This part cups a joystick's pivot ball from below, turns with one of the lever's two motions and lets the other pass. It also keeps the grip from twisting.

- Datum: ball centre; x along this part's turning axis, z down.
- Ball 22 mm. Its stub is 12 mm round with flats 8.00 mm apart facing y, from z = 8.8 to 14, and swings 20° each way along x.
- Housing: spherical socket of 14.55 mm radius; 8.0 mm bearings on x, ending 19 mm out.
- A second yoke cups the ball's other half. Its 7.9 mm journals lie on the y axis.
- On the +x end sits a sensor arm. Its recess is 5.55 mm across flats and 2.2 deep, starts at x = 19.4 and is held by an M2.5 screw.
- Loads: 8 Nm of twist through the stub; up to 3.3 kN sideways from the ball, shared with the other yoke.
- Four million greased strokes. 4,000 pieces a year.

The twist comes in over two small flats that also slide whenever the other motion passes, so the slot must be hard. I choose 420 stainless steel, metal injection moulded because a slotted spherical shell with two journals would take long to machine, then hardened.

The slot's walls are ground after hardening to 8.05 mm, which leaves the stub 0.05 mm. Only a 17.6 mm stretch is ground; further out the stub's round sides are narrower than its flats.

The shell runs from 11.05 to 14.5 mm radius, close to ball and socket, so the sideways push passes straight through it and the 7.9 mm journals are spared. Seen along x, the shell narrows to 8 mm at the turning axis, which clears the other yoke's journals.

The plain journal is cored out to keep its walls thin for sintering. The other ends in flats 5.5 mm apart with a tapped M2.5 hole, so the sensor arm can fit only in line with the slot.

The model, in FreeCAD:

```python
"""Lower yoke."""

from math import radians, sqrt, tan

import FreeCAD as App
import Part
from FreeCAD import Vector

DRAFT = 1
TRAVEL = 20  # each way on both axes
BALL_R = 11
STUB_FLATS = 8
YOKE_R = 14.5
BEARING_END = 19
GROOVE_D = 8
PLAY = 0.1
LOWER_SLOT = STUB_FLATS + 0.05
SLOT_FLOOR = 5
SLOT_RUN = 17.6
KEY_AT, KEY_L, KEY_FLATS, KEY_HOLE = 19.4, 2.2, 5.5, (5.2, 6)

X = Vector(1, 0, 0)
Z = Vector(0, 0, 1)


def tapped(d, pitch, thread, depth):
    """A blind tapped hole that goes in along -x from the origin, with the drill's point."""
    core = (d - pitch) / 2
    points = [(0, 0), (-depth - core * 0.6, 0), (-depth, core), (-thread, core), (-thread, d / 2), (0, d / 2), (0, 0)]
    profile = Part.makePolygon([Vector(x, y, 0) for x, y in points])
    return Part.Face(profile).revolve(Vector(0, 0, 0), X, 360)


YOKE_FLANK = [(4, 0), (13.6, 15)]  # y, z: the band narrows toward its journals, clear of the other yoke


def yoke_cup():
    inner = BALL_R + PLAY / 2
    top = Vector(0, 0, inner)
    rim = Vector(0, inner, 0)
    arc = Part.Arc(top, Vector(0, inner * sqrt(0.5), inner * sqrt(0.5)), rim).toShape()
    skirt = Part.makePolygon([rim, Vector(0, inner + 0.2, -5), Vector(0, 0, -5), top])
    return Part.Face(Part.Wire([arc] + skirt.Edges)).revolve(Vector(0, 0, 0), Z, 360)


def slot_section(z):
    width = slot - 2 * stock - 2 * (YOKE_R - z) * tan(radians(0.6))
    length = 2 * z * tan(radians(TRAVEL + 2)) + 13.4
    x, y = length / 2, width / 2
    xc, yc = x - corner, y - corner
    xm, ym = xc + corner * sqrt(0.5), yc + corner * sqrt(0.5)
    outline = [
        Part.LineSegment(Vector(-xc, -y, z), Vector(xc, -y, z)),
        Part.Arc(Vector(xc, -y, z), Vector(xm, -ym, z), Vector(x, -yc, z)),
        Part.LineSegment(Vector(x, -yc, z), Vector(x, yc, z)),
        Part.Arc(Vector(x, yc, z), Vector(xm, ym, z), Vector(xc, y, z)),
        Part.LineSegment(Vector(xc, y, z), Vector(-xc, y, z)),
        Part.Arc(Vector(-xc, y, z), Vector(-xm, ym, z), Vector(-x, yc, z)),
        Part.LineSegment(Vector(-x, yc, z), Vector(-x, -yc, z)),
        Part.Arc(Vector(-x, -yc, z), Vector(-xm, -ym, z), Vector(-xc, -y, z)),
    ]
    return Part.Wire([curve.toShape() for curve in outline])


slot = LOWER_SLOT
stock = 0.1
corner = 0.5

journal = (GROOVE_D - PLAY) / 2
flanks = YOKE_FLANK + [(-y, z) for y, z in YOKE_FLANK[::-1]]
band = (
    Part.Face(Part.makePolygon([Vector(-YOKE_R - 1, y, z) for y, z in flanks + flanks[:1]]))
    .extrude(X * (2 * (YOKE_R + 1)))
    .common(Part.makeSphere(YOKE_R))
)
journals = Part.makeCylinder(journal, BEARING_END + KEY_AT, Vector(-BEARING_END, 0, 0), X)
key = Part.makeCylinder(journal, KEY_L, Vector(KEY_AT, 0, 0), X).common(
    Part.makeBox(KEY_L, GROOVE_D, KEY_FLATS, Vector(KEY_AT, -GROOVE_D / 2, -KEY_FLATS / 2))
)
cast_slot = Part.makeLoft([slot_section(4), slot_section(YOKE_R + 1)], True)
milled_slot = Part.makeBox(SLOT_RUN, slot, YOKE_R, Vector(-SLOT_RUN / 2, -slot / 2, SLOT_FLOOR))

# cores out the plain journal
core_pin = Part.makeCone(2.5 / 2 + 5 * tan(radians(DRAFT)), 2.5 / 2, 5, Vector(-BEARING_END, 0, 0), X)

result = (
    band.fuse(journals)
    .fuse(key)
    .removeSplitter()
    .cut(yoke_cup())
    .cut(cast_slot)
    .cut(milled_slot)
    .cut(core_pin)
    .cut(tapped(2.5, 0.45, *KEY_HOLE).translated(Vector(KEY_AT + KEY_L, 0, 0)))
    .removeSplitter()
)
Part.show(result)
```
